Here is the upright shaft of a small wind rotor. It carries five arms, and the arms carry the blades.

Measure from its foot. The foot slips over an iron stub, 54.4 mm across and 130 mm long, and is bonded there with at least 0.15 mm of epoxy all round. The arms have 60.8 mm bores and are 34 mm high, centred at 44, 344, 644, 944 and 1,244 mm. Each is turned 42.7° further counterclockwise than the one below, seen from above.

One M6 cross bolt holds each arm. It runs in a spacer 10 mm across, which passes the shaft's near wall and presses its 118° conical nose on the far wall; only the bolt goes on through. The lowest bolt also pins the stub.

A gust puts 1.6 kN on the arms together, centred 630 mm up, and the shaft turns under it. It stands in the rain for years.

Because the shaft turns under a steady push, its bending reverses every revolution. I use plain drawn S355 tube with nothing welded to it. Between the stub and the arms' bores there is room for 60 × 2.5 mm, with play for epoxy inside and for coating outside.

The worst bending is at the stub's upper end: the lowest arm pushes below it, and the other four, at 0.32 kN each, make 1.28 kN × 0.664 m = 850 N m, or 136 MPa. At the next arm's holes the moment is down to about 580 N m. Even with both holes in the most strained fibres that is 115 MPa nominal. At a hole's edge the stress peaks at about 3.3 times the plain tube's 93 MPa, or 310 MPa. That is the worst spot in the tube, but it is under the steel's yield of 355 MPa, and a 45 m/s gust is too short to tire it. At 22 m/s, where the turbine gives its full power, the push is about a quarter and the peak some 75 MPa, which the tube bears without end.

The cross holes set every arm's height and angle, so they are drilled in an indexing jig. A 10.5 mm drill goes through the near wall and just into the far one, where its point leaves the conical seat for the spacer; a 6.6 mm hole continues for the bolt. At 1,265 mm the tube ends just above the top arm. It is painted inside and out, except where the stub is bonded.

CAD program (FreeCAD, mm):

```python
"""Rotor shaft. Its cross holes set the arms' heights and angles; the larger drill's point leaves the spacer's seat in the far wall."""

import math
import FreeCAD as App
import Part
from FreeCAD import Vector

CLEAR = {3: 3.4, 4: 4.5, 5: 5.5, 6: 6.6, 8: 9.0, 12: 13.5}  # ISO 273 medium
DRILL_POINT = 118
SHAFT_D, SHAFT_WALL, SHAFT_L, SHAFT_Z = 60, 2.5, 1265, 1200  # drawn tube to EN 10305-1; its bending reverses at every turn, so it has no weld
BLADE_H = 1300
BLADE_TWIST = 185
TIERS, TIER_Z, TIER_PITCH, TIER_ANGLE = 5, 1244, 300, -156
TWIST = BLADE_TWIST / BLADE_H  # degrees a millimetre
CROSS_M = 6
CROSS_ANGLE = 90
CROSS_GRIP = 76
SPACER_HOLE = 10.5
SPACER_SEAT = SHAFT_D / 2 - SHAFT_WALL


def drill_point(d, angle=DRILL_POINT):
    return d / 2 / math.tan(math.radians(angle / 2))


def drilled(d, depth):
    """What a drill takes away, with its point. It enters at the origin and goes along -X."""
    corners = [
        Vector(-depth - drill_point(d), 0, 0),
        Vector(1, 0, 0),
        Vector(1, 0, d / 2),
        Vector(-depth, 0, d / 2),
    ]
    section = Part.Face(Part.makePolygon(corners + corners[:1]))
    return section.revolve(Vector(0, 0, 0), Vector(1, 0, 0), 360)


def ring(bore, d, height):
    return Part.makeCylinder(d / 2, height).cut(Part.makeCylinder(bore / 2, height))


seat = drilled(SPACER_HOLE, SHAFT_D / 2 + SPACER_SEAT)
screw_hole = Part.makeCylinder(CLEAR[CROSS_M] / 2, CROSS_GRIP, Vector(0, 0, 0), Vector(-1, 0, 0))
cross_hole = seat.fuse(screw_hole).translated(Vector(SHAFT_D / 2, 0, 0))

shaft_holes = []
for k in range(TIERS):
    z = TIER_Z + k * TIER_PITCH
    angle = TIER_ANGLE + TWIST * (z - TIER_Z) + CROSS_ANGLE
    hole = cross_hole.rotated(Vector(0, 0, 0), Vector(0, 0, 1), angle)
    shaft_holes.append(hole.translated(Vector(0, 0, z - SHAFT_Z)))

result = ring(SHAFT_D - 2 * SHAFT_WALL, SHAFT_D, SHAFT_L).cut(shaft_holes)
Part.show(result)
```
